Two of these rods keep the moving front plate of a bench vise square, so 6,000 are needed a year. At the front, each stands in a socket of the iron plate, 20.05 mm wide and 10 mm deep from the plate's back, then passes a 12.5 mm hole through 6.5 mm of iron to an M12 cap nut with 14.4 mm of thread; at the rear it slides through two 20.25 mm bores in a fixed bracket 105 mm long. Both bores must still be filled with the plate's back 312 mm in front of the bracket, and with that gap closed to 82 mm there is 420 mm of room behind the bracket's front. The rod carries 78 N m of bending, at worst 125 N m, in damp and dusty air, and the shop's lathe takes only 300 mm.

The guided opening needs 312 + 105 = 417 mm of rod behind the plate, and the room allows 420 + 82 = 502 mm. I take 452 mm, plus 10 mm in the socket.

Bright C45 bar of 20 mm fits both bores, with 0.25 mm of play in the guides, so the long surface needs no turning. At 125 N m the bar bends at 125,000 / 785 = 159 MPa. The rod is too long for the lathe, so a separate rod line cuts it off, steps down the front end and threads it. Chrome keeps off rust.

The 19 mm M12 stud puts 12.5 mm into the cap nut and stops 1.9 mm short of the end of its thread, so the nut clamps the shoulder. At 25 kN it stays shut to 87 N m; then the socket helps. A 1 mm chamfer on the rear end helps it into the bores, and another starts the nut.

The model, in OpenSCAD:

```openscad
// Guide rod, front end up: its shoulder is z = 0, and the plate's back is z = -SOCKET_L.

$fn = 96;

CHAMFER = 1;
SOCKET_L = 10;
ROD_D = 20;
ROD_L = 452 + SOCKET_L;
STUD_D = 12;  // M12
STUD_L = 19;

rotate_extrude()
    polygon([
        [0, -ROD_L],
        [ROD_D / 2 - CHAMFER, -ROD_L],
        [ROD_D / 2, -ROD_L + CHAMFER],
        [ROD_D / 2, 0],
        [STUD_D / 2, 0],
        [STUD_D / 2, STUD_L - CHAMFER],
        [STUD_D / 2 - CHAMFER, STUD_L],
        [0, STUD_L],
    ]);
```
